A small stepper nods a robot's head through a worm drive, and the head must stay put when the motor is off. Design the worm. z 0 is the height of the wheel's axis, and the worm stands upright.
- Wheel: bronze, 30 teeth, module 1, 8 wide. The distance between the axes is 22 mm.
- Motor above: face at z 22 with a pilot down to z 20. Its shaft is 5 mm with a flat, and ends at z 4.
- Lower bearing: 5 x 11 x 5, from z -57 to -52.
- Motor torque 0.18 N m. The wheel slips at 3 N m, which puts 200 N of thrust on the worm.
- Up to 150 rpm, seldom; greased for life.
- 100 a year.

Holding without power decides the thread. It has one start, and the centre distance fixes the pitch diameter at 2 x 22 - 30 = 14 mm. The lead angle is then atan(1/14) = 4.1°, below the friction angle of about 6° for greased steel on bronze.

I turn it from C45 bar, which runs well against bronze, and cut the thread in the same piece. The threaded length is 16 mm, twice the wheel's width.

The motor's shaft enters a 5 mm bore, 17 mm deep from the top end at z 19, and an M3 set screw bears on its flat. The bore runs under the thread, where the 11.5 mm root still leaves 3.25 mm of wall.

Below, an 11 mm shank bridges the distance to the lower bearing. It tapers to a 6.5 mm shoulder, which touches only the inner ring and passes the thrust on. The journal is 4.98 mm, for bonding.

CAD program (build123d, mm):

```python
"""Worm. Single start, right hand; the lead angle of 4 degrees holds the head without a brake."""

import math
from build123d import *

MODULE = 1
WORM_BACKLASH = 0.06
WORM_D = 14
WORM_LEAD = math.pi * MODULE
MOTOR_SHAFT = 5
WORM = [(2.2, -57), (2.49, -56.7), (2.49, -52), (3.25, -52), (3.25, -51), (5.5, -48.5), (5.5, -8), (8, -8), (8, 8), (5.5, 8), (5.5, 18.5), (5, 19)], []
WORM_BORE, WORM_SET_Z = 17, 14
X, Y, Z = Vector(1, 0, 0), Vector(0, 1, 0), Vector(0, 0, 1)


def at(point, way=Z, x_dir=None):
    """A place whose z points that way."""
    way = Vector(way).normalized()
    return Plane(Vector(point), x_dir=x_dir or (X if abs(way.Z) > 0.99 else Z.cross(way)), z_dir=way).location


def rod(point, way, d, length):
    return Solid.make_cylinder(d / 2, length, Plane(at(point, way)))


def turned(outside, bore=()):
    with BuildPart() as piece:
        with BuildSketch(Plane.XZ):
            Polygon(*(bore or [(0, outside[0][1]), (0, outside[-1][1])])[::-1], *outside, align=None)
        revolve(axis=Axis.Z)
    return piece.part


flank, pitch_r, gap = math.tan(math.radians(20)), WORM_D / 2, WORM_LEAD / 4 + WORM_BACKLASH / 2
with BuildSketch(Plane.XZ) as section:
    Polygon(*[(pitch_r + h, side * (gap + h * flank)) for h, side in ((-1.25, -1), (1.2, -1), (1.2, 1), (-1.25, 1))], align=None)
turn = Solid.sweep(section.sketch.face(), Wire([Edge.make_helix(WORM_LEAD, WORM_LEAD, pitch_r)]), is_frenet=True)
with BuildPart() as worm:
    add(turned(*WORM))
    for k in range(-3, 4):
        add(turn.moved(Pos(0, 0, (k - 0.25) * WORM_LEAD)), mode=Mode.SUBTRACT)
    add([rod((0, 0, WORM[0][-1][1]), -Z, MOTOR_SHAFT, WORM_BORE), rod((0, 0, WORM[0][-1][1]), -Z, MOTOR_SHAFT - 0.2, WORM_BORE + 1), rod((0, 0, WORM_SET_Z), -Y, 3, 6)], mode=Mode.SUBTRACT)

result = worm.part
```
